Design the piece that carries torque from a strain wave gear's cup to the link of a robot arm: 140 N m as a mean, 229 at peak, with 120 pieces a year. Measured outward from the outer face of its 40 x 65 x 10 crossed roller bearing, the bearing fills -10 to 0 mm, the cup's boss lies against the hub at -12 mm with a 20 mm bore, and the link seats at 11 mm; cup and link have up to eight M5 screw holes on a 30 mm circle and four 4 mm dowel holes midway between them on 32 mm. A nut M40 x 0.75 clamps the bearing's inner ring from outside; its first 4 mm, bored plain to 40.06 mm, centre it on the hub, and its outside centres the link. A 9 mm cable sleeve that reaches back to -97.5 mm must be held at this end only, with room for a 16 mm cable bung outside it.

Cup, bearing and link must run on one axis, so the hub is turned, from 7075 for its threads. The bearing's seat is 40.02 mm, a light press. A 46 mm shoulder, 2 mm thick, and the nut clamp the inner ring by themselves, so the gear's screws don't set the bearing.

Eight M5 threads run right through, 23 mm long, and take the cup's screws from one end and the link's from the other. Friction may not hold the peak alone, so four 4 mm dowels pass through all three pieces. If they carried everything, each would take 229 / (4 x 0.016) = 3.6 kN, or 285 MPa in shear, which hardened pins stand.

The sleeve sits in a reamed 9.02 mm bore, 16 mm long. Its 0.02 mm of play grows to about 0.1 mm at the free end. From 0 mm outward the bore widens to 16 mm for the bung.

CAD program (FreeCAD, mm):

```python
"""Output hub. The flexspline's boss seats flat on its inner face. Its shoulder and the bearing nut, M40 x 0.75, clamp the crossed roller bearing by themselves."""

import math
import FreeCAD as App
import Part
from FreeCAD import Vector


def polar(r, angle):
    return r * math.cos(math.radians(angle)), r * math.sin(math.radians(angle))


def bolt_circle(d, count, start=0):
    return [polar(d / 2, start + 360 * k / count) for k in range(count)]


FIT = 0.04  # play of a pilot, off the shaft
PRESS = 0.02  # grip of the bearing's seat, on the shaft
EDGE = 0.5  # lead-in on turned edges
ACTUATOR_BORE = 16
OUTPUT_Z = 11
OUTPUT_PCD = 30
OUTPUT_BOLTS = bolt_circle(OUTPUT_PCD, 8, 22.5)
DOWEL_PCD, DOWEL_PLAY = 32, 0.02  # dowels carry what friction can't at the shoulder and elbow
OUTPUT_DOWELS = bolt_circle(DOWEL_PCD, 4)
ROLLER_BEARING = (40, 65, 10)
CUP_Z = -12
HUB_SHOULDER_D = 46
HUB_THREAD = 40
HUB_THREAD_Z = 2
SLEEVE_D = 9


def profile(*points):
    """Half section for a revolve about z, from (diameter, z) corners. A corner gets a chamfer of its third number."""
    at = [Vector(p[0] / 2, 0, p[1]) for p in points]
    out = []
    for k, here in enumerate(at):
        if len(points[k]) > 2:
            size = points[k][2]
            before, after = at[k - 1] - here, at[(k + 1) % len(at)] - here
            out += [here + before.normalize() * size, here + after.normalize() * size]
        else:
            out.append(here)
    return Part.Face(Part.makePolygon(out + out[:1]))


def drill(places, z, d, depth):
    """Holes that are drilled down from z."""
    return [Part.makeCylinder(d / 2, depth, Vector(x, y, z - depth)) for x, y in places]


seat, width = ROLLER_BEARING[0] + PRESS, ROLLER_BEARING[2]
section = profile(
    (SLEEVE_D + DOWEL_PLAY, CUP_Z - 4, EDGE),
    (20 - FIT, CUP_Z - 4, EDGE),
    (20 - FIT, CUP_Z),
    (HUB_SHOULDER_D, CUP_Z, 0.3),
    (HUB_SHOULDER_D, -width, 0.3),
    (seat, -width),
    (seat, HUB_THREAD_Z),
    (HUB_THREAD, HUB_THREAD_Z + 0.5),
    (HUB_THREAD, OUTPUT_Z, EDGE),
    (ACTUATOR_BORE, OUTPUT_Z, EDGE),
    (ACTUATOR_BORE, 0),
    (SLEEVE_D + DOWEL_PLAY, 0, EDGE),
)
hub = section.revolve(Vector(0, 0, 0), Vector(0, 0, 1), 360)
hub = hub.cut(drill(OUTPUT_BOLTS, OUTPUT_Z, 5, OUTPUT_Z - CUP_Z))
hub = hub.cut(drill(OUTPUT_DOWELS, OUTPUT_Z, 4 + DOWEL_PLAY, OUTPUT_Z - CUP_Z))

result = hub
Part.show(result)
```
